The lower rotor of a small coaxial flying toy needs its hub. It joins the blades' grip and a teetering stabiliser bar to the mast; 300,000 a year.

Take heights from the grip's rocking axis. The mast is a steel tube, 2 mm across, that passes right through. It has two opposite flats, 0.9 mm from its axis, at +10.2 mm.

The grip rocks 13° each way about the blades' line, in slots 1.65 mm wide that end 4.7 mm from the mast. Its round opening is 5.8 mm.

The bar teeters at +10.2 mm. Its window is 5.1 mm wide and 4.72 mm long, with ends 3.2 mm high, and must meet the hub at 18° each way. Holes of 1.55 mm in its sides, 7.2 mm over all, line up with the tube's flats. Seen from above, the bar's arms lead the blades by 48° counter-clockwise.

The hub lifts 0.17 N. A blocked rotor puts 8.9 mN m through it.

The hub must grip the tube and let two pieces rock on it, so I mould it in acetal, which slides well. The body is 3.5 mm across; that diameter meets the bar's window at 18°.

The lowest 5 mm of the bore is 1.94 mm, a press fit that holds the lift. Above it the bore opens to 2.05 mm, so the tube is guided but not scraped.

The press alone shouldn't carry torque. Two 1.4 mm steel pins go in through cheeks at +10.2 mm and stand on the tube's flats. At 8.9 mN m and a lever of 0.44 mm, each takes about 10 N. Their outer ends are the bar's pivots. The cheeks measure 4.9 mm over their faces, 0.1 mm clear of the window on each side.

Trunnions of 1.5 mm, reaching 4.6 mm from the mast, carry the grip. A small block fills the corners at their roots, so that the hub leaves its mould.

CAD program (CadQuery, mm):

```python
"""Lower hub."""

import cadquery as cq

LEAD_IN = 0.3
PRESS = 0.04  # moulded bores are this much under the knurled steel that is pressed into them
TUBE_PRESS = 0.06  # and this much under the tube, which is too thin for a knurl
GUIDE = 0.05  # play in a hub's bore beyond its press seat
FLOAT = 0.1  # between each cheek's face and the bar
TUBE_D = 2
HUB_SEAT_L = 5
HUB_D, HUB_FOOT, HUB_TOP = 3.5, -3.8, 13
TRUNNION_D, TRUNNION_END, SADDLE = 1.5, 4.6, (3.6, 4, 1.7)
CHEEK_D = 2.8
LINK_L = 10.2
PHASE = 48  # the bar leads the blades by this
YOKE_GAP = 5.1
BAR_PIN_D = 1.4  # two of them, as the mast passes between
CHEEK_W = YOKE_GAP - 2 * FLOAT


def hub_blank(top, hand):
    """A hub in its bar's frame: the cheeks lie along y, the trunnions under the blades. hand: +1 turns counter-clockwise."""
    across = cq.Workplane("XZ", origin=(0, 0, LINK_L))
    cheeks = across.circle(CHEEK_D / 2).extrude(CHEEK_W / 2, both=True)
    pin_bore = across.circle((BAR_PIN_D - PRESS) / 2).extrude(CHEEK_W / 2, both=True)
    trunnions = (
        cq.Workplane("YZ")
        .circle(TRUNNION_D / 2)
        .extrude(TRUNNION_END, both=True)
        .rotate((0, 0, 0), (0, 0, 1), -hand * PHASE)
    )
    return (
        cq.Workplane("XY", origin=(0, 0, HUB_FOOT))
        .circle(HUB_D / 2)
        .extrude(top - HUB_FOOT)
        .edges("%CIRCLE")
        .chamfer(0.2)
        .union(cheeks)
        .cut(pin_bore)
        .edges("%CIRCLE")
        .edges(cq.selectors.RadiusNthSelector(0))
        .chamfer(0.1)
        .union(trunnions)
        .union(cq.Workplane("XY").box(*SADDLE))  # fills the corners at the trunnions' roots, so that they leave the mould
    )


def lower_hub_seat():
    seat_r = (TUBE_D - TUBE_PRESS) / 2
    return (
        cq.Workplane("XZ")
        .polyline([
            (0, HUB_FOOT),
            ((TUBE_D + LEAD_IN) / 2, HUB_FOOT),
            (seat_r, HUB_FOOT + LEAD_IN),
            (seat_r, HUB_FOOT + HUB_SEAT_L),
            (0, HUB_FOOT + HUB_SEAT_L),
        ])
        .close()
        .revolve(360, (0, 0, 0), (0, 1, 0))
    )


guide_bore = (
    cq.Workplane("XY", origin=(0, 0, HUB_FOOT + HUB_SEAT_L))
    .circle((TUBE_D + GUIDE) / 2)
    .extrude(HUB_TOP - HUB_FOOT - HUB_SEAT_L)
)

result = hub_blank(HUB_TOP, 1).cut(lower_hub_seat()).cut(guide_bore)
```
